Two aluminium lugs of opposite polarity in an alternator rectifier are held 3 mm apart by this insulator, 200,000 times a year. With Z = 0 on the earthed lug's face, the live lug's face is at Z = -3; it is 15 mm round with a 10.7 bore. A plastic tube, 10.4 mm at most outside, comes through the live lug and ends at Z = -0.5, and it centres the insulator. The stack is clamped with up to about 0.9 kN by a nip of only 0.2 mm, so the 3 mm must hold within 0.05, at up to about 180 °C and after starts at -40 °C.

Its thickness matters more than its strength: any creep or error comes straight off a 0.2 mm nip. Glass-filled bakelite keeps its size hot, and compression moulding makes a plain ring of it at low cost. But the press closes along the thickness, where flash can vary it by 0.1 mm or more, so the ring is moulded about 0.2 mm too thick and its earthed face is then ground to bring it to 3 mm within 0.05.

The ring is 3 mm thick and 17 outside, so it stands 1 mm beyond the live lug's round and lengthens the leakage path over its edge. The bore is 10.5 at the earthed face and opens slightly toward the live one, so it slips over the tube without force; phenolic would crack in a press fit.

On about 87 mm² of lug face, 0.9 kN gives 10 MPa, which is little for this material. The outside is drafted by 1° and has one rounded edge, so the ring leaves its mould without an undercut.

The model, in FreeCAD:

```python
"""Eye spacer."""

from math import radians, tan
import FreeCAD as App
import Part
from FreeCAD import Vector

EYE_SPACER_D, EYE_SPACER_T = 17, 3
LINED_BORE = 10.7
SLIP, PLAY = 0.1, 0.3         # play of the ring on the tube, and of the tube in the live lug, on the diameter
DRAFT, SEAT_DRAFT = 1, 0.5
TUBE_D = LINED_BORE - PLAY


def lean(depth, draft=DRAFT):
    return depth * tan(radians(draft))


flange_d = EYE_SPACER_D
flange_t = EYE_SPACER_T
shaft = TUBE_D

bore = (shaft + SLIP) / 2
base = Vector(0, 0, -flange_t)

flange = Part.makeCone(flange_d / 2 - lean(flange_t), flange_d / 2, flange_t, base)
bottom_edge = [e for e in flange.Edges if e.BoundBox.ZMax < -flange_t / 2]
flange = flange.makeFillet(flange_t / 8, bottom_edge)

hole = Part.makeCone(bore + lean(flange_t, SEAT_DRAFT), bore, flange_t, base)

result = flange.cut(hole)
Part.show(result)
```
